Carries the drive for a robot's last axis through the middle of the wrist's tilting gearbox, from a belt pulley outside to a bevel gear inside. Distances run along the shaft from the bevel gear's cone apex.

- Bevel gear: module 1, 16 teeth, 6 mm bore, back face at 18 mm, 2 mm cross pin at 11.5 mm.
- Two 8 × 16 × 5 mm ball bearings. The first occupies 18 to 23 mm and locates the shaft. The second has its seat's floor at 54 mm and must float, 0.3 mm clear of it.
- Between them the gearbox bore is 13 mm.
- Pulley: 8 mm bore, from 61 to 78.2 mm, with a 3 × 3 × 14 mm key that stands 1.2 mm out.
- Torque 0.96 N m peak, reversing, at up to 6,000 rpm.
- Sealed, greased at the gear end.
- 400 a year.

The bearings and the 13 mm bore leave room for a slim stepped shaft, 71 mm long. I turn it from bright 42CrMo4 as sold. At the 6 mm seat, 0.96 N m gives only 23 MPa of shear before the cross hole's notch is counted. The gear's tooth force bends it harder: 143 N, at a mean radius of 6.7 mm, acts 11.3 mm from the seat's root and gives 77 MPa. Together they make 87 MPa. Even three times that, for the cross hole and the sharp corner, stays under the 300 MPa or so that this steel bears in reversal, so it needs no hardening.

The middle is 10 mm thick, which clears the gearbox by 1.5 mm a side and makes both bearing shoulders. The first bearing is pressed up to its shoulder at 23 mm. The second lies at 54.3 mm, so that ring stays 0.3 mm off its seat's floor and the shaft is located only once.

Both 8 mm seats are ground in one holding, which keeps them in line. The gear's seat is 5.98 mm, for retaining compound, with the 2 mm pin hole across it. The keyseat is 1.8 mm deep and ends 1 mm short of the shaft's end.

The model, in OpenSCAD:

```openscad
// J6 shaft, for the robot's last axis. Z runs along it, and the bevel gear's cone apex lies at z = 38.

$fn = 96;

eps = 0.5;                   // cutters run this far past the faces that they open
end_room = 0.3;              // beyond a floating bearing or a rim whose piece is seated elsewhere
spigot_play = 0.02;          // off the diameter of a spigot in its H7 seat
press = 0.02;                // on the diameter of a press fit
edge = 0.3;

servo_key = 3;
key_height = 1.2;
j5_pulley_z = 87;
j6_pulley_z = 99;
pulley_face = 10;
j6_module = 1;
j6_gear_teeth = 56;
j6_pinion_teeth = 20;
j6_offset = j6_module * (j6_gear_teeth + j6_pinion_teeth) / 2;
mitre_back = 18;
small_bearing = [6, 19, 6];
shaft_bearing = [8, 16, 5];

mitre_seat = small_bearing[0] - spigot_play;
mitre_pin_d = 2;
mitre_pin_z = 11.5;

j5_input_top = j5_pulley_z + pulley_face;
j6_shaft_z = j6_offset + 7;
j6_shaft_end = j6_pulley_z + 17;
j6_shaft_seat = shaft_bearing[0] + press / 2;
j6_shaft_d = 10;
j5_input_floor = j5_input_top - shaft_bearing[2];
j6_shaft_bearings = [j6_offset + mitre_back, j5_input_floor + end_room];  // the first locates the shaft
j6_shoulder_z = j6_shaft_bearings[0] + shaft_bearing[2];

key_length = 14;
key_sunk = servo_key - key_height;  // the wrist motors' key, so that one pulley fits all three shafts
key_z = j6_shaft_end - 1 - key_length / 2;

// The turned shaft, with its outer corners chamfered.
module turned_shaft() {
    rotate_extrude()
        polygon([
            [0, j6_shaft_z],
            [mitre_seat / 2 - edge, j6_shaft_z],
            [mitre_seat / 2, j6_shaft_z + edge],
            [mitre_seat / 2, j6_shaft_bearings[0]],
            [j6_shaft_seat / 2 - edge, j6_shaft_bearings[0]],
            [j6_shaft_seat / 2, j6_shaft_bearings[0] + edge],
            [j6_shaft_seat / 2, j6_shoulder_z],
            [j6_shaft_d / 2 - edge, j6_shoulder_z],
            [j6_shaft_d / 2, j6_shoulder_z + edge],
            [j6_shaft_d / 2, j6_shaft_bearings[1] - edge],
            [j6_shaft_d / 2 - edge, j6_shaft_bearings[1]],
            [j6_shaft_seat / 2, j6_shaft_bearings[1]],
            [j6_shaft_seat / 2, j6_shaft_end - edge],
            [j6_shaft_seat / 2 - edge, j6_shaft_end],
            [0, j6_shaft_end]
        ]);
}

// A hole across the shaft, along X.
module cross_hole(d, z) {
    translate([0, 0, z])
        rotate([0, 90, 0])
            cylinder(d = mitre_pin_d, h = d + 2 * eps, center = true);
}

// A slot with round ends, sunk into the +X side.
module keyseat() {
    hull()
        for (s = [-1, 1])
            translate([shaft_bearing[0] / 2 - key_sunk, 0, key_z + s * (key_length - servo_key) / 2])
                rotate([0, 90, 0])
                    cylinder(d = servo_key, h = key_sunk + eps);
}

difference() {
    turned_shaft();
    keyseat();
    cross_hole(small_bearing[0], j6_offset + mitre_pin_z);
}
```
